A robot's arm can swing through more than a full circle because its end stop trails round a little; this part, fixed to the turning underside of a reducer, pushes the stop's tooth along from either side. Measured from that underside, a ring face 230 mm outside and 186 inside, the tooth stands 118 to 130 mm from the axis with its tip 3 mm below the face, the stop's collar lies 28 mm below and the tops of its rubber blocks, 102 to 132 mm from the axis, 27 mm; a fixed tube of 171.5 mm diameter stands inside, a fixed guard begins 136 mm out, and the reducer's twelve M10 screws come up from below on a 210 mm circle, at 21° from the pusher's centre line, anticlockwise seen from above, and every 30° from there. A runaway brings 5.1 kN m, the pusher may fill 16° of the circle, and 1,000 are needed a year.

The push is 5.1 kN m / 124 mm = 41 kN on a small tooth, so I want a strong plate with no joint between ring and dog. A flat part laser-cut from 15 mm S355 gives both; the screw holes are drilled in a jig and the part is zinc plated.

The ring copies the reducer's face, 230 by 186 mm, and lies under its twelve screws, so it needs none of its own. Their friction would hold a pure torque of about 12 × 44 kN × 0.15 × 105 mm = 8.3 kN m, but the push acts on one side and also shoves the ring sideways. The ring would then turn about a point 100 mm beyond the axis, from which the screws' distances add up to 1,570 mm: 6.6 kN × 1,570 / 224 = 46 kN. That is only 12% above the push, so after a full crash the ring is checked for slip. With 15 mm of plate and 10 mm of screw head, 3 mm stay free above the collar and 2 mm above the rubber blocks.

The dog reaches 130 mm out and is 14° wide. It overlaps the tooth by 12 mm in height and, inside the rounded corners, by about 9 in radius: 41 kN on 108 mm² is 380 MPa, a little above the steel's 355, so a full crash may dent the flank. At its root, 28 mm wide, it bends with about 190 MPa. All its corners have 2 mm radii.

The part in FreeCAD (millimetres):

```python
"""Dog ring. z = 0 is its lower face; the upper one, z = 15, lies against the reducer's underside. The dog points to +x."""

import math
import FreeCAD as App
import Part
from FreeCAD import Vector

POSE = {"a1": 36}
CENTRE = (0, 0)
CLEAR = {3: 3.4, 4: 4.5, 5: 5.5, 6: 6.6, 8: 9, 10: 11, 12: 13.5, 16: 17.5, 20: 22}


def polar(r, angle, at=CENTRE):
    return at[0] + r * math.cos(math.radians(angle)), at[1] + r * math.sin(math.radians(angle))


def circle(pcd, count, at=CENTRE, start=None):
    """A bolt circle; it straddles the first axis unless start is given."""
    return [polar(pcd / 2, (180 / count if start is None else start) + 360 * k / count, at) for k in range(count)]


MAIN_GEAR = {"od": 230, "pcd": 210, "bore": 186}
CASE_SCREWS = 12
BASE_STOP = {"outer": 132}  # radius
DOG_T = 15
DOG_SPAN = 14
GEAR1_SCREWS = circle(MAIN_GEAR["pcd"], CASE_SCREWS, start=POSE["a1"] + 180 / CASE_SCREWS)

# the disc with its dog
points = [CENTRE, *[polar(BASE_STOP["outer"] - 1, side * DOG_SPAN / 2) for side in (-1, 1)], CENTRE]
dog = Part.Face(Part.makePolygon([Vector(x, y, 0) for x, y in points])).extrude(Vector(0, 0, DOG_T))
ring = Part.makeCylinder(MAIN_GEAR["od"] / 2, DOG_T).fuse(dog).removeSplitter()

# the dog's corners and its roots
upright = [e for e in ring.Edges if e.BoundBox.ZLength > DOG_T / 2 and abs(e.CenterOfMass.y) > 1]
ring = ring.makeFillet(2, upright)

# bore and screw holes
cuts = [Part.makeCylinder(MAIN_GEAR["bore"] / 2, DOG_T + 2, Vector(0, 0, -1))]
cuts += [Part.makeCylinder(CLEAR[10] / 2, DOG_T + 2, Vector(x, y, -1)) for x, y in GEAR1_SCREWS]
ring = ring.cut(cuts)

result = ring
Part.show(result)
```
